When a low stack is braked hard it can tip forward over the ends of the two ledges that carry it. This part stops that by holding down the bottom crate's rim at the rear, one on each side.

It sits on the ledge's upright, which is 4 mm thick and backed by a 6 mm wall with M6 threads. Two of these threads are free for it, 110 mm apart, 28 mm above the ledge's carrying face. The crate's rim is 10 mm high and lies on that face. When gripped, the rim's edge is 16 mm from the upright and the crate's wall 32 mm. A strip above begins 66 mm over the carrying face.

A jolt of 0.4 g lifts the rim with 250 N a side. We build 40 a year. Wiped with neutral cleaner.

A plain block does this, sawn from aluminium flat bar and counterbored on the mill: 150 mm long, 16 mm high and 28 mm deep.

The depth matters most. At 28 mm it reaches 12 mm over the rim and stays 4 mm off the crate's wall. With the screws at mid height, its underside lies 20 mm above the ledge. The 10 mm rim enters with 10 mm to spare, and the keeper touches it only when the stack tips.

At its tip, 250 N x 28 mm = 7 N m. The block pries about its upper edge, 8 mm above the screws, so two M6 screws share about 875 N. That is little for them.

The counterbores are 13 mm deep and leave 15 mm under the heads. A 25 mm screw then passes the 4 mm ledge and fills the 6 mm wall's thread without standing out behind.

CAD program (CadQuery, mm):

```python
"""Rim keeper, drawn on its back: z = 0 lies against the ledge's upright and z points to the crate; y is up, with y = 0 at the screws, 28 above the ledge's carrying face."""

import cadquery as cq

LEDGE_SCREW_PITCH = 110
RIM_KEEPER_L, RIM_KEEPER_H, RIM_KEEPER_W, RIM_KEEPER_GRIP = 150, 16, 28, 15  # it reaches 12 over the bottom crate's rim, so the stack cannot tip over the ledges' ends
CLEARANCE = {3: 3.4, 4: 4.5, 5: 5.5, 6: 6.6, 8: 9, 10: 11, 12: 13.5, 16: 17.5}
CAP_HEAD = {4: 7, 5: 8.5, 6: 10, 8: 13, 10: 16, 12: 18}

RIM_KEEPER_SCREWS = [(side * LEDGE_SCREW_PITCH / 2, 0) for side in (1, -1)]

keeper = (
    cq.Workplane("XY")
    .box(RIM_KEEPER_L, RIM_KEEPER_H, RIM_KEEPER_W, centered=(True, True, False))
    # Holes for ISO 4762 screws.
    .faces(">Z")
    .workplane()
    .pushPoints(RIM_KEEPER_SCREWS)
    .cboreHole(CLEARANCE[6], CAP_HEAD[6] + 1, RIM_KEEPER_W - RIM_KEEPER_GRIP)
)

result = keeper
```
